Inside a closed chain case, an idler sprocket takes up the slack run of a 12B-1 chain. This arm carries the idler and swings about a stud, which is turned from outside and then locked.

Datum: the stud's axis, and the face of the cast boss on which the arm is clamped.
- Stud: its 16 mm end passes through the arm and is welded to it. The boss bears between diameters 36 and 52; the recess inside leaves room for the weld.
- Idler: axis 220 mm from the stud's. Its inner ring is 17 wide, lies against the arm's far side and is held by an M8 screw.
- The chain's middle plane is 16.45 mm from the boss's face.
- Allow 300 N at the idler, across the arm.
- Greased and enclosed. One in each of 200 machines a year.

The chain's plane sets the thickness. The idler's middle is 8.5 mm from the arm, so 16.45 less 8.5 leaves 7.95 mm, and 7.94 mm plate puts the sprocket in line with no spacer.

With 300 N on a 220 mm lever, the bending is 66 N m. A width of 36 mm gives 7.94 x 36² / 6 = 1715 mm³, so about 38 MPa. S355 is easily strong enough and welds well to the stud.

At the stud the arm widens to a 52 mm disc, the size of the boss, so the whole clamping face is used. Radii of 18 mm lead into the straight part. The stud's hole has 0.2 mm of play for a straight fit before welding. I laser-cut the outline, then drill and tap M8 right through at the idler, which saves a nut on the side where the case is close.

The part in FreeCAD (millimetres):

```python
"""Tensioner arm."""

import math

import FreeCAD as App
import Part
from FreeCAD import Vector

BLEND_R = 18
STUD_WASHER_D = 52
STUD_SPIGOT_D = 16
ARM_L = 220
ARM_T = 7.94
ARM_W = 36

washer_r = STUD_WASHER_D / 2
half_w = ARM_W / 2

# Each blend touches the washer circle and one straight side of the arm
blend_y = half_w + BLEND_R
blend_x = math.sqrt((washer_r + BLEND_R) ** 2 - blend_y ** 2)
angle = math.atan2(blend_y, blend_x)
mid_angle = (angle + 2.5 * math.pi) / 2

on_washer = Vector(washer_r * math.cos(angle), washer_r * math.sin(angle), 0)
on_blend = Vector(blend_x + BLEND_R * math.cos(mid_angle), blend_y + BLEND_R * math.sin(mid_angle), 0)
on_side = Vector(blend_x, half_w, 0)
side_end = Vector(ARM_L, half_w, 0)


def below(point):
    """The point mirrored to the other side of the arm."""
    return Vector(point.x, -point.y, point.z)


outline = Part.Wire([
    Part.Arc(on_washer, Vector(-washer_r, 0, 0), below(on_washer)).toShape(),
    Part.Arc(below(on_washer), below(on_blend), below(on_side)).toShape(),
    Part.LineSegment(below(on_side), below(side_end)).toShape(),
    Part.Arc(below(side_end), Vector(ARM_L + half_w, 0, 0), side_end).toShape(),
    Part.LineSegment(side_end, on_side).toShape(),
    Part.Arc(on_side, on_blend, on_washer).toShape(),
])
arm = Part.Face(outline).extrude(Vector(0, 0, -ARM_T))

arm = arm.cut(Part.makeCylinder(STUD_SPIGOT_D / 2 + 0.1, ARM_T + 2, Vector(0, 0, -ARM_T - 1)))
arm = arm.cut(Part.makeCylinder(8 / 2, ARM_T + 2, Vector(ARM_L, 0, -ARM_T - 1)))  # M8

result = arm
Part.show(result)
```
